Heights are from the top of an ion source's support plate. On it stand two of these rods, which hold the pole piece at the front.

- Foot: a gold-plated 10-32 stud, 7 mm high, that belongs to a lower rod of austenitic steel.
- Pole piece: underside at 46 mm, 6 mm thick, 5.3 mm hole. It rests on a ferritic steel shell and must touch it when cold.
- On top: a conical washer, pressed from 0.8 to 0.5 mm by 220 N, and a gold-plated 10-32 nut 3.2 mm high.
- Both rods together span 120 mm inside the shell, and everything heats by about 440 K. The pole piece must stay held.
- From 28 to 32 mm, the rod passes a 13 mm hole in a plate at 170 V. Stay 1 mm clear.
- It must not carry magnetic flux or trap air in the vacuum.

Quantity: 300 a year.

Heat decides the length. The austenitic rods outgrow the ferritic shell by 7e-6 × 120 mm × 440 K = 0.37 mm. The hexagon is 45.8 mm long, so its shoulder starts 0.2 mm under the pole piece and can't hold it off the shell when cold. As the rods grow, the shoulder closes that gap and then lifts the pole piece. The washer was pressed by 0.3 mm, so 0.1 mm of squeeze remains. A gap of 0.3 mm would have let it go slack.

Stainless steel 304 is nonmagnetic and turns well from hexagon bar. At 7.94 mm across flats the corners measure 9.2 mm, which leaves (13 − 9.2) / 2 = 1.9 mm to the live plate.

The foot has 9.5 mm of thread for the 7 mm stud. A 1.2 mm cross hole vents the blind end. The upper stud is 10.4 mm long and ends 0.5 mm above the nut. Both mating threads are gold-plated, so this rod stays bare.

The part in build123d (millimetres):

```python
"""Short tie rod. Cold, its nut holds the pole piece on the shell; hot, it outgrows the shell, and the conical washer holds the pole piece on its shoulder."""

from collections import namedtuple
from math import radians, tan
from build123d import *

Thread = namedtuple("Thread", "name d pitch drill clear")
NO10 = Thread("10-32", 4.83, 0.794, 4.05, 5.3)
LEAD_IN = 0.6  # chamfer that starts a thread or a pin
POINT = 118  # drill point
NUT_H = 3.2
CONICAL_H = 0.5
HEIGHT = 164
POLE_T = 6
TALL = 5
ANODE_SUNK = 22
ANODE_H = 21
ANODE_FOOT_H = 5
BACK_T = 9
POST_AF = 7.94
POST_HOLE = 12
POST_THREAD = 9.5
VENT_D = 1.2
TIE_GAP = 0.2
RECESS = 0.5
SUPPORT_D = 12.3
POLE_Z = HEIGHT - POLE_T
ANODE_Z = HEIGHT - ANODE_SUNK - ANODE_H
BACK_TOP = ANODE_Z + ANODE_FOOT_H
PLATE_TOP = BACK_TOP - BACK_T - TALL
SHORT_TIE_L = POLE_Z - TIE_GAP - PLATE_TOP
SHORT_TIE_STUD = TIE_GAP + POLE_T + CONICAL_H + NUT_H + RECESS
POST_VENT_Z = POST_HOLE - VENT_D
UP = (Align.CENTER, Align.CENTER, Align.MIN)


def disc(d, z0, z1, at=((0, 0),), mode=Mode.ADD):
    with Locations(*[(x, y, z0) for x, y in at]):
        Cylinder(d / 2, z1 - z0, align=UP, mode=mode)


def holes(d, z0, z1, at=((0, 0),)):
    disc(d, z0, z1, at, Mode.SUBTRACT)


def drilled(d, mouth, bottom):
    """A blind hole on the axis, with the drill's point."""
    holes(d, min(mouth, bottom), max(mouth, bottom))
    countersink(d, POINT, bottom, 1 if bottom > mouth else -1)


def vent(z):
    with Locations(Plane.XZ.shift_origin((0, 0, z))):
        Cylinder(VENT_D / 2, SUPPORT_D, align=UP, mode=Mode.SUBTRACT)


def countersink(d, angle, face, way, at=((0, 0),)):
    """way: 1 if it goes up from the face, -1 if down."""
    with Locations(*[Pos(x, y, face) * Rot(180 * (way < 0), 0, 0) for x, y in at]):
        Cone(d / 2, 0, d / 2 / tan(radians(angle / 2)), align=UP, mode=Mode.SUBTRACT)


def bevel(size, *circles):
    """Chamfers the round edges about the axis that are given as (diameter, height)."""
    chamfer([e for e in edges().filter_by(GeomType.CIRCLE) for d, z in circles
             if abs(e.radius - d / 2) < 0.001 and (e.arc_center - Vector(0, 0, z)).length < 0.001], size)


def hexagon(af, z0, z1):
    with BuildPart() as bar:
        with BuildSketch(Plane.XY.offset(z0)):
            RegularPolygon(af / 2, 6, major_radius=False)
        extrude(amount=z1 - z0)
    return bar.part


def post(length, af=POST_AF):
    """A hexagon post that screws onto a stud like a nut; its blind hole is vented."""
    add(hexagon(af, 0, length))
    holes(NO10.d, 0, POST_THREAD)
    drilled(NO10.drill, 0, POST_HOLE)
    vent(POST_VENT_Z)


with BuildPart() as rod:
    post(SHORT_TIE_L)
    disc(NO10.d, SHORT_TIE_L, SHORT_TIE_L + SHORT_TIE_STUD)
    bevel(LEAD_IN, (NO10.d, SHORT_TIE_L + SHORT_TIE_STUD))

result = rod.part
```
